When a heavy robot overruns its swing, this block under the turret's rim strikes the end stop. It sits 318 mm from the swing axis in a milled recess, whose floor is the datum; the rim below the floor is 12 mm deep at the inner side, 15 mm from 306 mm off the axis and 9 mm at the outer, and the recess can be cut to the block's width. The stop is a slider with a 24 mm wide tooth that stands 18 to 43 mm below the datum, between 300 and 360 mm from the axis. It slides 56 mm to either side of the point opposite the dog's zero position before it is braked. The turret must pass a half turn both ways, and the braking must start within 3° beyond it. The blow is 90 kN, sideways. We build 600 robots a year.

The width sets where the braking starts. Dog and tooth touch with their centres 12 + 32 = 44 mm apart if the dog is 64 mm wide. The slider's 56 mm then lets the dog go on for 12 mm past the half turn, measured at its outer edge, which touches first: 12 / 340 = 2.0°.

The block is 40 mm high, so it overlaps the tooth by 22 mm and clears the slider's shoulders by 3 mm. It is 44 mm deep, of which 40 mm stands before the tooth. But the block has turned by 2° as the braking starts, so only its outer edge strikes. At the steel's yield point of 650 MPa that edge flattens over 90,000 / (22 x 650) = 6.3 mm, some 0.2 mm deep, and deeper as the turret turns on. The screws' counterbores leave only 3 mm of steel behind the middle of the face, but 9 mm beside them, in line with the edge: 90,000 / (22 x 9) = 455 MPa, which holds. After such a blow the block is turned round, which brings fresh edges outside.

The recess's flanks take the side force, with 0.1 mm of play in all. Two M16 screws, 32 mm apart, only hold the block up and resist tipping. Their heads are sunk 19 mm, clear of the slider.

A plain block needs no forging or casting. It is sawn from flat 42CrMo4 bar, drilled, and hardened and tempered to keep the dent in the struck edge small. Its two flanks are then milled to 64 mm, as neither a saw nor a rolling mill holds 0.1 mm of play.

The part in build123d (millimetres):

```python
"""Swing dog, drawn upside down: z = 0 is the recess's floor, z points down to the slider and x away from the swing axis."""

import math
from typing import NamedTuple
from build123d import *

DOWEL_D, DOWEL_LENGTH = 10, 20
DOWEL_SLOT = (DOWEL_D + 0.02, DOWEL_D + 2)  # wide (F7) and long
PITCH = {3: 0.5, 4: 0.7, 5: 0.8, 6: 1, 8: 1.25, 10: 1.5, 12: 1.75, 16: 2, 20: 2.5}
CLEARANCE = {3: 3.4, 4: 4.5, 5: 5.5, 6: 6.6, 8: 9, 10: 11, 12: 13.5, 16: 17.5, 20: 22}
COUNTERBORE = {5: 10, 6: 11, 8: 15, 10: 18, 12: 20, 16: 26, 20: 33}


def flipped(plane):
    return Plane(plane.origin, x_dir=plane.x_dir, z_dir=-plane.z_dir)


def corners_of(width, height, x=0, y=0):
    return [(x + i * width / 2, y + j * height / 2) for i, j in ((1, 1), (-1, 1), (-1, -1), (1, -1))]


def outline(corners):
    """A sketch through corners (x, y), each rounded by its third number if it has one."""
    with BuildSketch() as sketch:
        Polygon(*[corner[:2] for corner in corners], align=None)
        for x, y, *radius in corners:
            if radius:
                fillet(sketch.vertices().sort_by_distance((x, y, 0))[0], radius[0])
    return sketch.face()


def turned(profile, plane=Plane.XY, mode=Mode.ADD):
    """Revolves a profile of (radius, height) about the plane's normal."""
    section = Plane(plane.origin, x_dir=plane.x_dir, z_dir=-plane.y_dir) * outline(profile)
    revolve(section, Axis(plane.origin, plane.z_dir), mode=mode)


def slab(corners, z0, z1, plane=Plane.XY, mode=Mode.ADD):
    extrude(plane.offset(z0) * outline(corners), z1 - z0, dir=plane.z_dir, mode=mode)


class Holes(NamedTuple):
    """Holes that enter the plane: "drill", "tap" or "ream". The tool starts cutting `above` the plane."""
    plane: Plane
    points: list
    d: float
    depth: float
    kind: str = "drill"
    counterbore: tuple = (0, 0)
    above: float = 0

    @property
    def drill(self):
        """Diameter and full depth of the drilled hole."""
        if self.kind == "tap":
            return round(self.d - PITCH[self.d], 2), self.depth + 3 * PITCH[self.d]
        return (self.d - 0.3, self.depth + 1) if self.kind == "ream" else (self.d, self.depth)

    def cut(self):
        (d, depth), (wide, sunk) = self.drill, self.counterbore
        if self.kind == "ream":
            d, depth = self.d, self.depth
        profile = [(0, -depth - d / 2 * math.tan(math.radians(20))), (d / 2, -depth)]
        if self.kind == "tap":
            profile += [(d / 2, -self.depth), (self.d / 2, -self.depth)]
        profile += [(self.d / 2, -sunk), (wide / 2, -sunk), (wide / 2, self.above)] if wide else [(self.d / 2, self.above)]
        with BuildPart(mode=Mode.PRIVATE) as hole:
            turned([*profile, (0, self.above)])
        with Locations(self.plane), Locations(*self.points):
            add(hole.part, mode=Mode.SUBTRACT)


class Slot(NamedTuple):
    """A round-ended slot that enters the plane and lies along its x; both flanks are finished."""
    plane: Plane
    width: float
    length: float
    depth: float

    def cut(self):
        with BuildSketch(mode=Mode.PRIVATE) as slot:
            SlotOverall(self.length, self.width)
        extrude(self.plane * slot.face(), self.depth, dir=-self.plane.z_dir, mode=Mode.SUBTRACT)


def machine(features):
    for feature in features:
        feature.cut()


class Bolts(NamedTuple):
    """ISO 4762 screws through a joint face whose normal points to their heads, and the dowels that clock it.

    In the piece that slot names, "tapped" or "clear", the last dowel has a slot that points at the joint's pilot or at the other dowel.
    """
    size: int
    length: int
    grip: float
    points: list = [(0, 0)]
    sunk: float = 0
    dowels: list = []
    washer: float = 0
    slot: str = ""

    def dowel_holes(self, face, side):
        reamed, slots, depth = self.dowels, [], DOWEL_LENGTH / 2 + 0.5
        if side == self.slot:
            *_, locator, middle = map(face.from_local_coords, [(0, 0), *self.dowels])
            reamed, slots = self.dowels[:-1], [Slot(Plane(middle, x_dir=middle - locator, z_dir=face.z_dir), *DOWEL_SLOT, depth)]
        return ([Holes(face, reamed, DOWEL_D, depth, "ream")] if reamed else []) + slots

    def tapped(self, face):
        depth = math.ceil(self.length - self.grip - self.washer + 2 * PITCH[self.size])
        return [Holes(face, self.points, self.size, depth, "tap"), *self.dowel_holes(face, "tapped")]

    def clear(self, face, above=0):
        """Clearance holes, drilled from the side of the heads."""
        thick = self.grip + self.sunk
        counterbore = (COUNTERBORE[self.size], self.sunk) if self.sunk else (0, 0)
        holes = Holes(face.offset(thick), self.points, CLEARANCE[self.size], thick + 1, "drill", counterbore, above)
        return [holes, *self.dowel_holes(flipped(face), "clear")]

    def through(self, face):
        """Clearance holes, drilled from the joint face."""
        holes = Holes(flipped(face), [(x, -y) for x, y in self.points], CLEARANCE[self.size], self.grip + 1)
        return [holes, *self.dowel_holes(flipped(face), "clear")]


DOG_SIZE = (44, 64)
DOG_BOLTS = Bolts(16, 40, 21, [(0, -16), (0, 16)], 19)
SWING_DOG_CUTS = DOG_BOLTS.clear(Plane.XY)
DOG_HEIGHTS = (0, DOG_BOLTS.grip + DOG_BOLTS.sunk)
size = DOG_SIZE
heights = DOG_HEIGHTS
cuts = SWING_DOG_CUTS

with BuildPart() as part:
    slab(corners_of(*size), *heights)
    machine(cuts)

result = part.part
```
